Eighteen of these fill the lid of an outdoor bench, so the yearly number is 108,000. Each spans 575 mm between two cross members. Their facing edges have a groove 5.2 wide and 9 deep, whose upper side is 4.9 mm below the lid's top. Nine slats share a field 380 mm across, with openings under 8 mm between them. A batten supports them at mid-span, its upper face 10 mm below the lid's top, and is pinned from below with 7 mm of pin left for the slat. An 80 kg sitter may rest on as few as five slats. The surface should be flush, drain, and be smooth to sit on.

At this number the slat has to be simple: acacia moulded on four sides, sawn to length, rebated at both ends from the top face only, and oiled.

The batten's height gives a thickness of 10 mm. Nine slats of 36 mm leave gaps of 5.6, which drain and meet the limit. Five slats under 800 N take 160 N each. Over half the span, 160 × 287 / 4 / 600 = 19 MPa, which acacia bears easily.

The tongues are 5 thick and 10 long, left at the bottom so that the top comes out flush. The slat is 592 long overall. Each tongue enters by 8.5, stops 0.5 short of the groove's floor, and leaves a 1.5 mm gap at the shoulder that hides small errors in length. The long edges have a 2 mm radius for the sitter's sake.

The model, in FreeCAD:

```python
"""Lid slat. +Z is the top; the origin is at the slat's middle, 5 mm below the lid's top."""

import FreeCAD as App
import Part
from FreeCAD import Vector

LENGTH = 1300
EASE = 2  # radius on the long edges of all wood
FRAME_W = 50
SLAT_W = 36  # slats and battens
SHOULDER_GAP = 1.5
LID_SLAT_T = 10
TONGUE_T = 5
TONGUE_L = 10
FIELD = (LENGTH - 3 * FRAME_W) / 2
LID_SLAT_L = FIELD - 2 * SHOULDER_GAP + 2 * TONGUE_L


def stick(length, width, thickness):
    box = Part.makeBox(length, width, thickness, Vector(-length / 2, -width / 2, -thickness / 2))
    long_edges = [e for e in box.Edges if abs(e.Curve.Direction.x) > 0.9]
    return box.makeFillet(EASE, long_edges)


shoulders = [
    Part.makeBox(
        2 * TONGUE_L,
        SLAT_W,
        LID_SLAT_T,
        Vector(x - TONGUE_L, -SLAT_W / 2, TONGUE_T - LID_SLAT_T / 2),
    )
    for x in (-LID_SLAT_L / 2, LID_SLAT_L / 2)
]

slat = stick(LID_SLAT_L, SLAT_W, LID_SLAT_T).cut(shoulders)

result = slat
Part.show(result)
```
